Design the piece that ties a lead screw's nut to the sliding table above it. Use the screw's axis as datum.

The table is a 5 mm plate whose underside is 19 mm above the axis. It is screwed down from above with two countersunk M5 × 14, 24 to each side of the axis. The nut has a 28 mm body and a 12 mm thick flange with two flats 32 apart; its four M5 screws lie on a 38 circle, at 30 degrees above and below the horizontal. The flange bears on one end face, and 32 mm of body lies beyond it. Bearing blocks leave 74 mm between them.

The screw pushes either way with up to 360 N. Splashes reach it. 300 a year.

The nut's thrust acts 19 mm below the table, so it tries to tip this piece. 360 × 19 = 6,840 N·mm over half of a 20 mm thick foot is 684 N, or 342 N for each M5 screw, which is little.

So a plain block will do: 20 × 40 aluminium flat bar, sawn to 60, with the bore milled 19 mm below the top face. Aluminium drills and taps quickly, and stands splashes bare.

The bore is 28.1, so the nut's body drops through and its flange seats. Five millimetres remain above it and seven below. The top threads are blind, 11 deep for 9 of screw. At 24 from the axis they pass 2.5 mm outside the nut's own threaded holes.

The model, in build123d:

```python
"""Nut bar. About the lead screw, which runs along z; its top is y = BLOCK_H."""

import math
from build123d import *

HIGH = (Align.CENTER, Align.CENTER, Align.MAX)
CUT = Mode.SUBTRACT


def sin(degrees):
    return math.sin(math.radians(degrees))


def cos(degrees):
    return math.cos(math.radians(degrees))


def bolt_circle(d, angles=(0, 90, 180, 270)):
    return [(d / 2 * cos(a), d / 2 * sin(a)) for a in angles]


PITCH = {3: 0.5, 4: 0.7, 5: 0.8, 6: 1, 8: 1.25}
TAP_DRILL = {3: 2.5, 4: 3.3, 5: 4.2, 6: 5, 8: 6.8}
NUT_D = 28
NUT_HOLES = bolt_circle(38, (30, 150, 210, 330))
BLOCK_H = 19
NUT_BAR, NUT_BAR_SCREWS, NUT_BAR_THREAD = (20, 60, 40), [(0, -24), (0, 24)], 11


def holes(plane, spots, d, depth):
    """Round holes from a plane down into the piece that is being built."""
    with Locations(plane), Locations(*spots):
        Cylinder(d / 2, depth, align=HIGH, mode=CUT)


def blind_threads(plane, spots, d, depth):
    """Blind tapped holes, with the tap drill's hole under the thread."""
    holes(plane, spots, d, depth)
    holes(plane, spots, TAP_DRILL[d], depth + 3 * PITCH[d])


def nut_bar_top():
    return Plane((0, BLOCK_H, -NUT_BAR[0] / 2), x_dir=(1, 0, 0), z_dir=(0, 1, 0))


thick, wide, high = NUT_BAR
with BuildPart() as bar:
    with Locations((0, BLOCK_H - high / 2, 0)):
        Box(wide, high, thick, align=HIGH)
    holes(Plane.XY, [(0, 0)], NUT_D + 0.1, thick)
    holes(Plane.XY, NUT_HOLES, 5, thick)
    blind_threads(nut_bar_top(), [(y, x) for x, y in NUT_BAR_SCREWS], 5, NUT_BAR_THREAD)

result = bar.part
```
